- Wall behind a bench chiller's front panel: joins base, shelf, cover and front, and carries the power board.
- Datum: x from the front face, y left from the middle, z from the bench.
- Front panel at x 30: screws at (y, z) (-80, 274), (±95, 40), (90, 355).
- Base top z 21.5: M4 at x 20, y ±58, ±87.5; side walls, y ±111.3, up to z 58.
- Condenser behind x 31.5: fins 168×154 centred at z 100, 300 m³/h; M4 at y ±95, z 70, 160.
- Shelf: M4 at y ±35, z 196; 200 N down.
- Cover underside z 371, side screws M4 at x 50, z 352; seam above x 30 may drip.
- Power board at x 40: M3 at (-57, 326), (-57, 360), (35, 326), (77, 360).
- Gauge block: M4 at y 50.5, 73.5, z 200; 8 mm pipe between.
- Cables at (-80, 337), (-80, 205); clinched tie mounts, 5.4 mm holes, at (95, 325), (-10, 250).
- Yearly: 2,000.

Nearly everything at the front of the chiller fixes to this wall, so it is one 1.5 mm galvanised sheet, laser-cut with all its holes in one setting and then folded on four sides. It needs no tool of its own.

The foot flange points forward, 20 mm long, because the condenser stands directly behind the wall. The side flanges point back and start at z 60, 2 mm above the base's side walls, so both can lie in the same plane under the cover.

The top flange also points back, 29 mm deep. It reaches 17 mm past the power board and so roofs it against drips from the seam. Its top at z 369 leaves 2 mm under the cover for a sealing strip.

The air opening is 166 × 142 mm and bares nearly all of the fins. At 300 m³/h the air passes it at 0.083 / 0.0236 = 3.5 m/s. The two cable holes are 26 mm, to take rubber grommets over the cut edge.

The part in CadQuery (millimetres):

```python
"""Bulkhead. Here x starts at the wall's front face, 30 behind the brief's datum; y and z are the brief's."""

import math

import cadquery as cq

UP = (0, 0, 1)
DOWN = (0, 0, -1)
FORE = (-1, 0, 0)
AFT = (1, 0, 0)
SIDES = (-1, 1)
M4_CLINCH = 5.4
M3_STANDOFF = 4.2
HALF = 112.5
FLOOR = 20
TOP = 372
FRONT = 30
SKIN = 1
SHEET = 1.5
PLAY = 0.2  # a side, between folded pieces that nest
INNER = HALF - SKIN - PLAY
ROOF = TOP - SKIN - 2
ROOF_D = 29
DECK = FLOOR + SHEET
TOP_SCREW = (50, 352)
FOOT_X, FOOT_Y = (20, 340), 87.5
CHASSIS_Y = 58
BASE_FLANGE = 38
SHELF = 185
SHELF_SCREW_Y = 35
WALL_TIES = {"riser": (95, 325), "front": (-10, 250)}  # y, z
WELLS = [(-80, 274), (-95, 40), (95, 40)]  # front panel screws; the lower two pass through to nuts in the condenser's frame
BOSS = (90, 355)
GLASS_Y = 62
DRAIN_Z = 200
BLOCK_SCREW_Y = 11.5
BLOCK_SCREWS = [(GLASS_Y + s * BLOCK_SCREW_Y, DRAIN_Z) for s in SIDES]
SWITCH = (-80, 205)
CABLE_HOLES, CABLE_HOLE_D = [(-80, 337), SWITCH], 26
POWER_HOLES = [(-57, 326), (-57, 360), (35, 326), (77, 360)]
AIR_Z = 100
FRAME_SCREWS = [(s * 95, z) for s in SIDES for z in (70, 160)]
LEVEL = (8, 1, 12)


def flange(middle, out, up, length, height, t):
    """A square bend with its leg; middle lies on the sharp outer corner. The outer radius is 2 t."""
    r = 2 * t
    c = math.sqrt(0.5)
    plane = cq.Plane(origin=middle, xDir=out, normal=cq.Vector(out).cross(cq.Vector(up)))
    return (
        cq.Workplane(plane)
        .moveTo(0, r)
        .threePointArc((-r + r * c, r - r * c), (-r, 0))
        .lineTo(-r, t)
        .threePointArc((-r + (r - t) * c, r - (r - t) * c), (-t, r))
        .lineTo(-t, height)
        .lineTo(0, height)
        .close()
        .extrude(length / 2, both=True)
    )


foot, step, head, half = DECK + 2 * SHEET, FLOOR + BASE_FLANGE + 2, ROOF - 2 * SHEET, INNER - 2 * SHEET

air = (
    cq.Workplane("YZ", origin=(0, 0, AIR_Z + 2))
    .rect(166, 142)
    .extrude(SHEET)
    .edges("|X")
    .fillet(5)
)
bulkhead = (
    cq.Workplane("YZ")
    .moveTo(0, (foot + head) / 2)
    .rect(2 * half - 4, head - foot)
    .extrude(SHEET)
    .moveTo(0, (step + head - 2) / 2)
    .rect(2 * half, head - 2 - step)
    .extrude(SHEET)
    .cut(air)
)
for d, points in (
    (5, [*FRAME_SCREWS, *WELLS[1:], BOSS, *[(s * SHELF_SCREW_Y, SHELF + 11) for s in SIDES]]),
    (M4_CLINCH, [WELLS[0], *BLOCK_SCREWS, *WALL_TIES.values()]),
    (M3_STANDOFF, POWER_HOLES),
    (CABLE_HOLE_D, CABLE_HOLES),
    (LEVEL[0] + 2.5, [(GLASS_Y, DRAIN_Z)]),
):
    bulkhead = bulkhead.pushPoints(points).circle(d / 2).cutBlind(SHEET)

bulkhead = bulkhead.union(flange((SHEET, 0, DECK), DOWN, FORE, 2 * half - 4, 20, SHEET))
bulkhead = bulkhead.union(flange((0, 0, ROOF), UP, AFT, 2 * half - 4, ROOF_D, SHEET))  # a roof over the power board
for s in SIDES:
    bulkhead = bulkhead.union(
        flange((0, s * INNER, (step + head - 2) / 2), (0, s, 0), AFT, head - 2 - step, ROOF_D, SHEET)
    )

side_holes = (
    cq.Workplane("XZ")
    .moveTo(TOP_SCREW[0] - FRONT, TOP_SCREW[1])
    .circle(M4_CLINCH / 2)
    .extrude(HALF, both=True)
)
foot_holes = (
    cq.Workplane("XY", origin=(0, 0, DECK))
    .pushPoints([(FOOT_X[0] - FRONT, s * y) for y in (FOOT_Y, CHASSIS_Y) for s in SIDES])
    .circle(M4_CLINCH / 2)
    .extrude(SHEET, both=True)
)
result = bulkhead.cut(side_holes).cut(foot_holes)
```
